- Needed: 600,000 a year, two in each folding quadcopter.
- It latches a wing hinge at both ends of its travel, and slides straight up and down above the hinge axis. Heights below are from that axis.
- It rides on a knuckle of PA6-GF30 (nylon with 30% glass fibre) of radius 4.2, 3.4 wide. The latch notches are flat Vs with their floor near 3.3 and flanks at 55° to the radius.
- Guide in the body: 3.4 square at its mouth at 4.45, narrowing to 3.2 at a spring seat at 13.7. The seat is 0.9 thick and has a 2.1 hole.
- Spring: 3.0 outside, 2.0 inside, 8.4 long when free, about 6.4 when latched. It pushes with 13 N in the notch and up to 17 N on the knuckle.
- The notch's flank also pushes sideways, with 10 to 12 N.
- No lubricant; dry weather, 0 to 40 °C.

Dry sliding on nylon under 13 to 17 N points to acetal. The knuckle's glass wears it faster than plain nylon would, but the way is short: a fold of 94° rubs it over 7 mm, and 1,000 folds and openings over 14 m. The piece is moulded lying down and parted along its stem.

The block is 3.1 square, 0.3 smaller than its guide's mouth, and 3.6 long. It touches the knuckle with an edge of 1.1 radius, which slides out of the V instead of catching on its corner.

The sideways push would tilt a short block: only about 2 mm of it lies in the guide, and 0.3 of play over 2 mm is 8.5°. So a 1.8 stem, 7.2 long, runs up through the spring into the hole in the seat. Over the 8.4 mm between the two guides, the same play allows about 2°.

With the wing off, nothing holds the block in its guide, and it falls out of an upright body together with its spring. So the wing is fitted and removed with the body belly up. The free spring then holds the block 2 mm further out, and the stem leaves its hole. A 0.3 chamfer on its end leads it back in.

The part in FreeCAD (millimetres):

```python
"""Plunger. A square block whose round edge, centred on the origin, rides on the front arm's knuckle; its stem is guided through the spring's seat."""

import FreeCAD as App
import Part
from FreeCAD import Vector

PLUNGER_W = 3.1
PLUNGER_L = 3.6
PLUNGER_TIP = 1.1
STEM_D = 1.8
STEM_L = 7.2

half, shoulder = PLUNGER_W / 2, PLUNGER_L - PLUNGER_TIP

flank = [(PLUNGER_TIP, 0), (PLUNGER_TIP, 0.1), (half, 0.5), (half, shoulder)]
points = [Vector(x, -half, z) for x, z in flank + [(-x, z) for x, z in flank[::-1]]]
tip = Part.Arc(points[-1], Vector(0, -half, -PLUNGER_TIP), points[0]).toShape()
profile = Part.Wire(Part.makePolygon(points).Edges + [tip])
block = Part.Face(profile).extrude(Vector(0, PLUNGER_W, 0))

stem = Part.makeCylinder(STEM_D / 2, STEM_L - 0.3, Vector(0, 0, shoulder))
stem_end = Part.makeCone(STEM_D / 2, STEM_D / 2 - 0.3, 0.3, Vector(0, 0, shoulder + STEM_L - 0.3))

plunger = block.multiFuse([stem, stem_end]).removeSplitter()

result = plunger
Part.show(result)
```
